This base of a single-use cornea punch supports the tissue, holds it by suction and guides the blade. Heights are from the table.

- Tissue: 14 to 18 mm across; cornea radius 8 mm, white rim about 12 mm, face down.
- Blade: 7.0 mm round edge on the axis. It stops on the block, with up to 100 N.
- Guide pins: four, 1.6 mm thick, on a 17 mm square, reaching 5.0 mm below the edge. Their carrier may differ from the block by 1% in size, and is 8.2 mm above the edge.
- Four ink marks at 90 degrees, inside the cut.
- Plug closing the vacuum space from below: flat seat at 3.0 mm, 15.4 mm across, with a 12.7 mm spigot 1 mm high.
- Suction tube: 0.7 mm outside, horizontal at 4.6 mm, glued 3 mm deep.
- A 3 mm wide band passes underneath.
- Wet use; 30,000 a year.

PA6 is tough enough to take the edge without chipping, and at this volume it is moulded, with every hole cored. The skirt is 1.2 mm thick.

The well has the cornea's 8 mm radius. A groove 12 mm across holds the rim, and both its lips lie on the well's sphere. The dish around it has a 10 mm radius, tighter than the white rim, so tissue seals on the outer lip. Its 18.2 mm mouth takes the largest piece.

Four 1 mm holes on a 4.8 mm circle print the marks. They end 0.6 mm inside the cut, so the edge lands on a whole ring. The chamber's wall carries the 1.8 mm floor, and four ribs tie it to the skirt.

Guide holes are radial slots, 1.7 by 1.9 mm: close across, free along, so a difference in size does not bind the pins.

The tube's 0.8 mm seat ends at a 0.5 mm throat, which stops it.

CAD program (CadQuery, mm):

```python
"""Block. The cored block with its port."""

from math import radians, sqrt, tan
import cadquery as cq

CORNER_R, CORNER_ROUND = 14.3, 0.8
WAIST, HOLLOW_R = 10.1, 13  # from the axis to the middle of a hollow side, and its radius
WALL, DRAFT = 1.2, 0.6
ROOF, ROOT_ROUND = 1.5, 0.4  # over the cored hollows, and in their corners
PIN_PITCH = 17
BLOCK_H, BLOCK_ROUND = 15, 0.5
NOTCH_W, NOTCH_H = 3.2, 3  # for the transit band
DISH_D, GROOVE_D = 18.2, 12
DISH_R = 10  # a little hollower than the sclera, so that the tissue rests on the groove's outer lip
GROOVE_W, GROOVE_Z = 0.8, 11.2
PASSAGE_L, PASSAGE_W = 2, 0.7  # four slots, from the groove down to the vacuum chamber
WELL_R, WELL_Z, FLOOR = 8, 9.5, 1.8  # the cornea's radius, the well's lowest point, the wall under it
CENTRE_HOLE_D, MARK_HOLE_D, MARK_CIRCLE_D = 1.2, 1, 4.8  # suction here prints the marks and keeps the graft down
GUIDE_D, GUIDE_MOUTH_D = 1.7, 2.5
GUIDE_L = 1.9  # each guide hole is a short radial slot, so that the cap stays centred and free as nylon swells
BOSS_D, BOSS_Z = 3.6, 7
CHAMBER_D, CHAMBER_Z, RIB_W = 13, 3, 0.8
PORT_D, PORT_L, PORT_Z, PORT_RIB_W = 0.8, 3, 4.6, 2.4  # the nipple's seat, with a bond line round it
THROAT_D, GLUE_CUP_D = 0.5, 1.4  # the seat's floor stops the nipple, and its mouth takes the glue
SPIGOT_H = 1
WELL_CENTRE = WELL_Z + WELL_R
PIN_R = PIN_PITCH / sqrt(2)
NIPPLE_X = WAIST - PORT_L
SLOPE = tan(radians(DRAFT))
PINS = cq.Workplane("XY").rarray(PIN_PITCH, PIN_PITCH, 2, 2)


def outline(inset=0, corner_round=CORNER_ROUND):
    """Four blunt corners and four hollow sides for the fingers."""
    return (
        cq.Sketch()
        .circle(CORNER_R - inset)
        .parray(WAIST + HOLLOW_R, 0, 360, 4)
        .circle(HOLLOW_R + inset, mode="s")
        .reset()
        .vertices()
        .fillet(corner_round)
    )


def drafted(inset, height):
    """A prism on the outline that narrows upward by the mould's draft."""
    lean = SLOPE * height
    top = outline(inset + lean, CORNER_ROUND - lean).moved(cq.Location(cq.Vector(0, 0, height)))
    return cq.Workplane("XY").placeSketch(outline(inset), top).loft(ruled=True)


def sphere_point(r, radius):
    """The point at r from the axis on a sphere about the well's centre."""
    return r, WELL_CENTRE - sqrt(radius**2 - r**2)


def block_form():
    """The block's outside: dish, well, guide holes, and a groove whose lips both lie on the well's sphere."""
    inner, outer = (sphere_point((GROOVE_D + side * GROOVE_W) / 2, WELL_R) for side in (-1, 1))
    dish = (
        cq.Workplane("XZ")
        .moveTo(0, WELL_Z)
        .radiusArc(inner, -WELL_R)
        .lineTo(inner[0], GROOVE_Z)
        .lineTo(outer[0], GROOVE_Z)
        .lineTo(*outer)
        .radiusArc((DISH_D / 2, BLOCK_H), -DISH_R)
        .lineTo(0, BLOCK_H)
        .close()
        .revolve()
    )
    holes = (
        cq.Workplane("XY", origin=(0, 0, BOSS_Z))
        .circle(CENTRE_HOLE_D / 2)
        .polarArray(MARK_CIRCLE_D / 2, 0, 360, 4)
        .circle(MARK_HOLE_D / 2)
        .polarArray(PIN_R, 45, 360, 4)
        .slot2D(GUIDE_L, GUIDE_D)
        .extrude(BLOCK_H - BOSS_Z)
    )
    mouth_r = GUIDE_MOUTH_D / 2
    mouth = cq.Solid.makeCone(0, mouth_r, mouth_r, cq.Vector(0, 0, BLOCK_H - mouth_r))
    return (
        drafted(0, BLOCK_H)
        .faces(">Z")
        .edges()
        .fillet(BLOCK_ROUND)
        .cut(dish)
        .cut(holes)
        .cut(PINS.eachpoint(mouth, True))
    )


def block_cored():
    """The block cored from below: skirt, notches, pin bosses, and the vacuum chamber on four ribs, with its passages."""
    roof_z, inside = BLOCK_H - ROOF, CHAMBER_D / 2
    boss_h = BLOCK_H - BOSS_Z
    boss = cq.Solid.makeCone(BOSS_D / 2, BOSS_D / 2 + SLOPE * boss_h, boss_h, cq.Vector(0, 0, BOSS_Z))

    rib_l = WAIST - inside
    rib_x = inside + WALL / 2 + rib_l / 2
    ribs = (
        cq.Workplane("XY", origin=(0, 0, CHAMBER_Z + SPIGOT_H / 2))
        .polarArray(rib_x, 90, 180, 3)
        .rect(rib_l, RIB_W)
        .pushPoints([(rib_x, 0)])
        .rect(rib_l, PORT_RIB_W)
        .extrude(roof_z - CHAMBER_Z, taper=-DRAFT)
    )

    lean = SLOPE * (GROOVE_Z - CHAMBER_Z)
    root = sphere_point(inside - lean, WELL_R + FLOOR)
    chamber_wall = (
        cq.Workplane("XZ")
        .moveTo(0, WELL_Z - FLOOR)
        .radiusArc(root, -WELL_R - FLOOR)
        .lineTo(inside, CHAMBER_Z)
        .lineTo(inside + WALL, CHAMBER_Z)
        .lineTo(inside + WALL + lean, GROOVE_Z)
        .lineTo(DISH_D / 2 + ROOF / 2, roof_z)
        .lineTo(0, roof_z)
        .close()
        .revolve()
    )

    coring = (
        drafted(WALL, roof_z)
        .faces(">Z")
        .edges()
        .fillet(ROOT_ROUND)
        .cut(PINS.eachpoint(boss, True))
        .cut(ribs)
        .cut(chamber_wall)
    )

    passages = (
        cq.Workplane("XY", origin=(0, 0, BOSS_Z))
        .polarArray(GROOVE_D / 2, 45, 360, 4)
        .slot2D(PASSAGE_L, PASSAGE_W, 90)
        .extrude(GROOVE_Z - BOSS_Z)
    )

    notch_top = NOTCH_W / 2 - NOTCH_H * tan(radians(2 * DRAFT))
    notches = (
        cq.Workplane("XZ")
        .polyline([(-NOTCH_W / 2, 0), (NOTCH_W / 2, 0), (notch_top, NOTCH_H), (-notch_top, NOTCH_H)])
        .close()
        .extrude(CORNER_R, both=True)
    )
    return block_form().cut(coring).cut(passages).cut(notches)


def port():
    """The way into the chamber from the side: glue cup, nipple seat and throat."""
    cup, seat, throat = GLUE_CUP_D / 2, PORT_D / 2, THROAT_D / 2
    end = CHAMBER_D / 2 - WALL / 2
    return (
        cq.Workplane("XZ", origin=(0, 0, PORT_Z))
        .polyline([(WAIST, 0), (WAIST, cup), (WAIST - cup + seat, seat), (NIPPLE_X, seat),
                   (NIPPLE_X, throat), (end, throat), (end, 0)])
        .close()
        .revolve(360, (0, 0, 0), (1, 0, 0))
    )


result = block_cored().cut(port())
```
